In a camera unit's enclosed worm drive, this plate joins a 42 mm stepper to the end of the worm's bracket and stops the outer ring of the worm's 6 × 19 × 6 mm bearing, which pushes against it with up to 320 N. Seen from the worm's axis, the motor's axis is 48.6 mm up and must move 1 mm either way to tension a toothed belt that pulls with 36 N; the motor has a 22 mm pilot and M3 threads on a 31 mm square, and the bracket has M3 threads at (11.5, 9.5) and (−8.5, −10.3). Make 200 a year.

Everything this part does lies in one plane, so it is a flat laser-cut blank of 3 mm 5052 with no bends or machining.

A 14 mm hole lets the worm's shaft through and leaves the plate standing over the bearing's outer ring. The two bracket screws lie on opposite sides of it, 28 mm apart, and share the 320 N. Taken as a load in the middle of that span, it bends the roughly 25 mm of metal beside the hole at about 60 MPa, which 5052 carries easily.

The motor's pilot and four screw holes are slots, 2 mm longer than wide, along the line between the axes. The motor slides in them to tension the belt. Its four screws guide it and keep it square, as they have 0.4 mm of play in their slots and the round pilot has 0.5 mm. The outline widens from the bracket to the motor's full 42 mm.

CAD program (OpenSCAD, mm):

```openscad
// Motor plate. The origin is in the middle of the worm's wheel: the worm's axis runs along x at y = 33, z = 0, and its bracket ends at x = 30. The motor is up, toward +z.

$fn = 96;

CLEAR_3 = 3.4;
BOTH = [-1, 1];

WORM_MODULE = 1;
WHEEL_TEETH = 50;
WORM_D = 16;
WORM_Y = (WORM_MODULE * WHEEL_TEETH + WORM_D) / 2;
BRACKET_X = 30;
BRACKET_Y = [20.5, 49];
BRACKET_Z = 14;
PLATE_SCREWS = [[44.5, 9.5], [24.5, -10.3]];
BELT_SPAN = 48.6;
STEPPER = 42;
STEPPER_PILOT = 22;
STEPPER_SCREWS = [for (j = BOTH, i = BOTH) [WORM_Y + i * 15.5, BELT_SPAN + j * 15.5]];
MOTOR_PLATE_T = 3;
BELT_TAKE_UP = 2;  // the stepper slides in slots to tighten the belt

low = BRACKET_Y[0];
high = BRACKET_Y[1];

// A polygon with all its corners rounded, inner and outer.
module outline(points, radius) {
    offset(r = radius) offset(delta = -radius)
        offset(r = -radius) offset(delta = radius)
            polygon(points);
}

module holes(points, d) {
    for (p = points) translate(p) circle(d = d);
}

module slots(points, d) {
    for (p = points)
        hull()
            for (j = BOTH)
                translate(p + [0, j * BELT_TAKE_UP / 2]) circle(d = d);
}

// The profile's x and y are the plate's y and z.
translate([BRACKET_X, 0, 0])
    rotate([90, 0, 90])
        linear_extrude(MOTOR_PLATE_T)
            difference() {
                outline([
                    [low - 1, -BRACKET_Z],
                    [high, -BRACKET_Z],
                    [high, BRACKET_Z],
                    [WORM_Y + STEPPER / 2, BELT_SPAN - STEPPER / 2],
                    [WORM_Y + STEPPER / 2, BELT_SPAN + STEPPER / 2],
                    [WORM_Y - STEPPER / 2, BELT_SPAN + STEPPER / 2],
                    [WORM_Y - STEPPER / 2, BELT_SPAN - STEPPER / 2],
                    [low - 1, BRACKET_Z + 5]
                ], 2);
                holes([[WORM_Y, 0]], 14);
                holes(PLATE_SCREWS, CLEAR_3);
                slots([[WORM_Y, BELT_SPAN]], STEPPER_PILOT + 0.5);
                slots(STEPPER_SCREWS, CLEAR_3);
            }
```
